The top of an exoskeleton's left shank hangs on two knee links and is pulled by a motor's push rod. Design the piece that joins them to the shank bar.

From the knee centre in the mid-plane (x rear, y up, mm):
- Link pivots at (20, -21) and (-18, -30), with 8 mm bushes, 4.8 mm deep, pressed from both sides.
- The rear link's plates run 10 mm each side of the mid-plane, the front link's 14 mm.
- Rod eye at (39, -45): 18 mm across, ball 9 mm wide, on a 6 mm pin.
- The front link's bridge has its underside at y = -20, from x = -39 to -23.
- Shank bar: 40 mm wide, outer face on the mid-plane, top at y = -62.5; M5 threads at x = ±10, y = -71 and -91.
- Loads: 750 N from the rod, 26 Nm of knee torque.
- Two a year.

The rear link's plates leave 20 mm, so the head is 18 mm thick and clears them by 1 mm a side. At two a year it is milled from 6061-T6 plate.

Behind, a fork 9.1 mm wide takes the rod eye's ball. Its floor lies 1 mm clear of the eye. Each cheek is 4.45 mm thick, and half of 750 N on a 6 mm bore gives 14 MPa.

In front, the top is cut down to y = -21, which leaves 1 mm under the bridge. Below y = -62 the inboard half is milled away. The 9 mm tail then lies flat on the shank bar, and this step makes the piece left-handed.

Four M5 cap screws are sunk 5.2 mm into the tail, with 3.8 mm left under their heads. Even with those holes taken right through, 26 Nm gives about 17 MPa across the 40 mm width.

CAD program (CadQuery, mm):

```python
"""Left shank head. A ledge below the front link's bridge, forked lever for the push rod behind, a half-thick tail for the shank bar."""

import cadquery as cq

CLEARANCE = {3: 3.4, 4: 4.5, 5: 5.5, 6: 6.6}
COUNTERBORE = {4: (7.5, 4.2), 5: (9, 5.2)}  # diameter, depth: ISO 4762 heads
LEAD_IN = 0.5
END_PLAY = 0.1
EYE_BALL_W = 9
PIVOT_C = (20, -21)
PIVOT_D = (-18, -30)
PIVOT_E = (39, -45)
KNEE_PIN_D = 6
KNEE_BUSH_D = 8
HEAD_T = 18
HEAD_STEP = -62
HEAD_END = -100
HEAD_NOSE = -34
HEAD_TOP = -4
BRIDGE = (-20, 16)
FORK_FLOOR, LEDGE_GAP = 29, 1
SHANK_W = 40
HOLE_PITCH = 20
SHANK_SCREWS_DOWN = (71, 91)


def rounded(*corners):
    """A face through corners (x, y, radius)."""
    points = [corner[:2] for corner in corners]
    face = cq.Sketch().polygon(points + points[:1])
    for x, y, radius in corners:
        face = face.reset().vertices(cq.selectors.NearestToPointSelector((x, y, 0))).fillet(radius)
    return face.reset()


def grid(xs, ys):
    return [(x, y) for y in ys for x in xs]


def both(v):
    return -v, v


SHANK_SCREWS = grid(both(HOLE_PITCH / 2), [-down for down in SHANK_SCREWS_DOWN])

half, (ex, ey), ledge = SHANK_W / 2, PIVOT_E, BRIDGE[0] - LEDGE_GAP
profile = rounded((HEAD_NOSE, ledge, 1), (HEAD_NOSE, -52, 4), (-half, -54, 6), (-half, HEAD_END, 4), (half, HEAD_END, 4), (half, -66, 8),
                  (ex + 9, ey - 6, 8), (ex + 9, ey + 10, 8), (FORK_FLOOR, ey + 12, 6), (FORK_FLOOR, -16, 9), (14, HEAD_TOP, 10), (-12, HEAD_TOP, 6),
                  (-12, ledge, 4))
tail_step = cq.Workplane("XY", origin=(0, HEAD_STEP - 50, -HEAD_T)).box(100, 50, HEAD_T, centered=(True, False, False))
fork_slot = cq.Workplane("XY", origin=(FORK_FLOOR, ey, 0)).box(30, 60, EYE_BALL_W + END_PLAY, centered=(False, True, True))

top = cq.Workplane("XY", origin=(0, 0, HEAD_T / 2))
bottom = cq.Workplane(cq.Plane(origin=(0, 0, -HEAD_T / 2), xDir=(1, 0, 0), normal=(0, 0, -1)))

head = (
    cq.Workplane("XY")
    .placeSketch(profile)
    .extrude(HEAD_T / 2, both=True)
    .cut(tail_step)
    .cut(fork_slot)
)

# bores with a lead-in
head = (
    head.copyWorkplane(top)
    .pushPoints([PIVOT_C, PIVOT_D])
    .cskHole(KNEE_BUSH_D, KNEE_BUSH_D + 2 * LEAD_IN, 90)
    .copyWorkplane(bottom)
    .pushPoints([(x, -y) for x, y in (PIVOT_C, PIVOT_D)])  # y points down on the underside
    .cskHole(KNEE_BUSH_D, KNEE_BUSH_D + 2 * LEAD_IN, 90)
    .copyWorkplane(top)
    .pushPoints([PIVOT_E])
    .cskHole(KNEE_PIN_D, KNEE_PIN_D + 2 * LEAD_IN, 90)
)

head = head.copyWorkplane(top).pushPoints(SHANK_SCREWS).cboreHole(CLEARANCE[5], *COUNTERBORE[5])

result = head
```
